The rotor of an eight-pole motor carries two rows of eight magnets, one behind the other. To cancel cogging the rows must be 7.5° apart, and I want a single sheet for both, 1.32 million a year.

The core is 33 mm long, in two equal packs that arrive already held together. It is pressed on a knurled shaft of 14.03 mm, which has a groove 2.5 mm wide with its floor 6.2 mm from the axis. The magnets have an inner radius of 10.05 mm, including 0.05 for glue, and leave 0.9 mm between neighbours at their feet; they need placing by the core while the glue sets. Peak torque is 1.69 N m, top speed 3000 rpm.

One sheet can make both rows if its magnet places are off-centre from the key. I set them 3.75° to one side. Turn the second pack over on the same key and its places fall 3.75° to the other side, which makes the 7.5°.

The sheet is 0.5 mm M400-50A, stamped, 33 to a pack. Two half-sheared pegs on an 8.5 mm radius, midway between bore and rim, lock each sheet to the next. A quarter turn from them are two 1.2 mm holes. When the packs meet face to face, the last pegs of each enter the holes of the other instead of holding them apart.

Eight ribs, 0.8 wide and 0.5 high, stand on the 20 mm rim and place the magnets with 0.05 mm either side. In the 14 mm bore a tongue 2.45 wide runs in the shaft's groove, 0.15 clear of its floor. It only sets the angle; the press fit carries the torque.

The part in OpenSCAD (millimetres):

```openscad
// Rotor lamination.

$fn = 192;

SHEET_T = 0.5;
LOCK_D = 1;
LOCK_H = 0.25;
POLES = 8;
STAGGER = 7.5;
CORE_OD = 20;
CORE_ID = 14;
CORE_RIB_W = 0.8;
CORE_RIB_H = 0.5;
CORE_KEY_W = 2.45;
CORE_KEY_AT = 6.35;
CORE_LOCK_R = 8.5;
CORE_LOCKS = [45, 225];
CORE_HOLES = [135, 315];  // the last pegs of each pack enter the holes of the other
CORE_HOLE_D = 1.2;
eps = 0.01;

module polar(radius, angle) {
    rotate(angle) translate([radius, 0]) children();
}

module core_outline() {
    difference() {
        union() {
            difference() {
                union() {
                    circle(d = CORE_OD);
                    for (i = [0 : POLES - 1])  // ribs that place the magnets
                        polar(CORE_OD / 2, 180 / POLES - STAGGER / 2 + i * 360 / POLES)
                            square([2 * CORE_RIB_H, CORE_RIB_W], center = true);
                }
                circle(d = CORE_ID);
            }
            translate([-CORE_KEY_W / 2, CORE_KEY_AT])
                square([CORE_KEY_W, 1.5]);
        }
        for (a = CORE_HOLES)
            polar(CORE_LOCK_R, a) circle(d = CORE_HOLE_D);
    }
}

difference() {
    union() {
        linear_extrude(SHEET_T) core_outline();
        for (a = CORE_LOCKS)
            polar(CORE_LOCK_R, a) cylinder(d = LOCK_D, h = SHEET_T + LOCK_H);
    }
    for (a = CORE_LOCKS)
        polar(CORE_LOCK_R, a)
            translate([0, 0, -eps]) cylinder(d = LOCK_D, h = LOCK_H + eps);
}
```
